A machine's floor cabinet has an upright at each rear corner. Design that upright; one design serves both corners. Heights are from its lower end.

- The cabinet frame is 630 mm high.
- Horizontal 40 x 40 mm tubes meet its front face and inner side, centred at 20 and 610 mm.
- Two drawer-runner bars, 40 mm high and 5 mm thick, meet its front face at 115 and 396 mm, flush with the inner side.
- A side sheet with a 15 mm deep edge meets the front face between the tubes.
- A removable 2 mm rear panel covers the rear face. Its M4 screws stand on the centre line at 65, 315 and 565 mm and are undone for service.
- The loaded machine weighs 360 kg and may rock onto two diagonal feet, which puts 1,770 N on one upright. The load enters and leaves through corner plates between the horizontal tubes, on a line 50 mm inward and 50 mm forward of the upright's axis.
- Indoor use; 200 a year.

The tubes that meet it are 40 mm wide, so I take square S235 tube, 40 x 40 x 2 mm, sawn to 630 mm. It welds readily to the horizontal tubes, whose outer faces end flush with it.

Strength is not the limit. The section through a panel hole has about 282 mm², so 1,770 N gives 6 MPa in direct compression. The load's line stands 50 mm off the axis both ways, and 1,770 x 50 = 88,500 N mm on a section modulus of about 3,400 mm³ adds 26 MPa each way. Even if the upright took all of that bending, its corner would see about 58 MPa, a quarter of S235's yield strength of 235 MPa. The 2 mm wall is there for welding and for the panel screws.

An M4 thread cut in 2 mm would have fewer than three turns, too few for a panel that comes off repeatedly. The rear face therefore has three 6 mm holes for M4 rivet nuts, at 65, 315 and 565 mm. They go through that wall only. The pattern is symmetrical on the centre line, so the same post fits left and right.

The model, in CadQuery:

```python
"""Rear post. The origin is on the tube's axis at mid-length, 315 mm above the lower end; z is up and y points to the rear."""

import cadquery as cq

RIVET_NUT_D = 6
CAB_H = 630
TUBE, TUBE_WALL, TUBE_R = 40, 2, 4

length = CAB_H
bore = TUBE - 2 * TUBE_WALL

tube = cq.Workplane("XY").box(TUBE, TUBE, length).edges("|Z").fillet(TUBE_R)
inside = cq.Workplane("XY").box(bore, bore, length).edges("|Z").fillet(TUBE_R - TUBE_WALL)
holes = (
    cq.Workplane("XZ", origin=(0, TUBE / 2, 0))
    .rarray(1, 250, 1, 3)
    .circle(RIVET_NUT_D / 2)
    .extrude(TUBE_WALL)
)

result = tube.cut(inside).cut(holes)
```
